A crank gear of a toy robot turns on a pin that is plugged into the gearbox's side. Please design the pin. Datum: the gearbox's side face, on the gear's axis.

- Pocket in the gearbox: an oval made for a 3.6 mm wide plug, with its end centres 3 mm apart, one on the gear's axis and one ahead of it. It is 4.2 mm deep, with ribs that grip; 10 to 30 N draws a plug out.
- Gear: its inner face must run 2.1 mm from the datum. Its bore is 3.8 mm for a length of 3.5 mm, then widens to 4.8 mm for the last 1 mm.
- The gear goes on and comes off by hand, many times, with 15 to 40 N and no tool.
- Load: up to 2.7 N upward, 9 mm out from the datum, when a child holds the toy's arm. The gear turns at about 20 rpm.
- Dry use, no lubricant needed.
- 200,000 a year.

The gear must snap on repeatedly, so the pin needs a material that springs: moulded PA6.

The plug fills the oval pocket to 4 mm depth. A collar 2 mm high leaves 0.1 mm of play behind the gear. The journal is 3.6 mm, with 0.2 mm of running play.

A 1.1 mm slit, 4.8 mm deep, splits the journal into two prongs with 4.4 mm barbs. These sit in the gear's wider bore. Each prong gives 0.3 mm over about 4 mm of length, a strain near 4 %. The barbs' backs slope 40°, so that a pull releases the gear. I expect about 25 N, to be tested. The pocket's ribs let go of the plug at 10 to 30 N, so the pin may come out with the gear. The test must therefore pull the gear off a pin that sits in its pocket; if the plug lets go first, the ribs must grip harder.

The oval keeps the slit upright. The load then bends the prongs edgewise: 2.7 × 7 / 2.3 = 8 MPa where the slit ends.

The mould parts along the axis and across the slit, so the barbs need no slide. The plug has a shallow notch across each side.

CAD program (CadQuery, mm):

```python
"""Oval pin."""

import cadquery as cq
from math import radians, tan

RUN = 0.2  # play of a running fit, on the diameter
END_PLAY = 0.1  # on each side of a running piece
LEAD_IN = 0.3
PIN_HOLE = 3.8
PIN_D = PIN_HOLE - RUN
PLUG_L, PLUG_NOTCH_AT, PLUG_NOTCH_W, PLUG_NOTCH_DEPTH = 4, 2, 0.9, 0.3
COLLAR_D, COLLAR_L = 4.8, 2
BARB_D, BARB_L = 4.4, 1.2
BARB_BACK = 40  # slope of the barb's back, from the axis: about 25 N pulls the gear off
SLIT_W, SLIT_L = 1.1, 4.8
OVAL_PITCH = 3
LINK_T = 3.5


def prongs():
    barb = COLLAR_L + LINK_T + 2 * END_PLAY  # the barb's back meets the rim of the gear's 3.8 mm bore here
    root, crest = (barb + (d - PIN_HOLE) / 2 / tan(radians(BARB_BACK)) for d in (PIN_D, BARB_D))
    # the barbs are trimmed where they cannot give
    trim = cq.Workplane("XY").ellipse(BARB_D / 2 + 0.05, PIN_D / 2 + 0.08).extrude(barb + BARB_L)
    slit = (
        cq.Workplane("XZ")
        .center(0, barb + BARB_L)
        .slot2D(2 * SLIT_L, SLIT_W, 90)
        .extrude(PIN_D, both=True)
    )
    return (
        cq.Workplane("XZ")
        .polyline([
            (0, COLLAR_L),
            (PIN_D / 2, COLLAR_L),
            (PIN_D / 2, root),
            (BARB_D / 2, crest),
            (BARB_D / 2, crest + 0.1),
            (PIN_D / 2 - 0.1, barb + BARB_L),
            (0, barb + BARB_L),
        ])
        .close()
        .revolve(360, (0, 0, 0), (0, 1, 0))
        .intersect(trim)
        .cut(slit)
    )


def plug_notches():
    """A shallow notch across each side of a plug, near its end."""
    return (
        cq.Workplane("XY")
        .box(4 * PIN_D, 1, PLUG_NOTCH_W, centered=(True, False, False))
        .translate((0, PIN_D / 2 - PLUG_NOTCH_DEPTH, -PLUG_NOTCH_AT - PLUG_NOTCH_W))
        .mirror("XZ", union=True)
    )


plug = (
    cq.Workplane("XY", origin=(OVAL_PITCH / 2, 0, 0))
    .slot2D(OVAL_PITCH + PIN_D, PIN_D)
    .extrude(-PLUG_L)
    .faces("<Z")
    .edges()
    .chamfer(LEAD_IN)
    .cut(plug_notches())
)
collar = (
    cq.Workplane("XY", origin=(OVAL_PITCH / 2, 0, 0))
    .slot2D(OVAL_PITCH + COLLAR_D, COLLAR_D)
    .extrude(COLLAR_L)
)

result = plug.union(collar).union(prongs())
```
